A nylon propeller is held to its motor by two M3 x 12 button-head screws, 12 mm apart across the centre. The screw heads are 5.7 mm wide. On their own they would sink into the nylon and work loose, so we need a part between heads and hub.

The hub's top is flat and 19.7 mm across, and the hub is 4.4 mm thick. The motor shaft ends 1 mm below that top. The screws should enter the motor by about 5 mm. Reckon with 1 kN of tension in each.

The part spins at up to 6,200 rpm, so it must be balanced about the centre. It sits in rain and sun, and is taken off whenever a propeller is changed. We use 1,200 a year.

A plain round disc does the job and is balanced by its shape. At 21 mm across it covers the whole hub top. Two screws at 1 kN then press the nylon with about 7 MPa if the disc spreads the load evenly; bare heads would press with about 60 MPa.

It is 2.5 mm thick. With the 4.4 mm hub, that lets an M3 x 12 screw enter the motor by 5.1 mm.

The two holes are 3.4 mm, 12 mm apart, with 2.8 mm of metal outside them. There is no centre hole, because the shaft ends below the hub's top.

The part is flat, so it is laser-cut from 5052 sheet, which stands up to weather. No bending or machining follows, only tumbling to take off the burrs and anodising.

CAD program (build123d, mm):

```python
"""Hub clamp."""

from build123d import *

m3_clear = 3.4
prop_screw_pitch = 12
hub_clamp_d = 21
washer_t = 2.5
UP = (Align.CENTER, Align.CENTER, Align.MIN)


def drill(points, d, z, depth):
    """Flat-bottomed holes in the piece being built, from the level z downward (upward if depth is negative)."""
    return [Solid.make_cylinder(d / 2, abs(depth), Plane((x, y, min(z, z - depth)))) for x, y in points]


prop_holes = [(-prop_screw_pitch / 2, 0), (prop_screw_pitch / 2, 0)]

with BuildPart() as plate:
    Cylinder(hub_clamp_d / 2, washer_t, align=UP)
    add(drill(prop_holes, m3_clear, washer_t, washer_t), mode=Mode.SUBTRACT)

result = plate.part
```
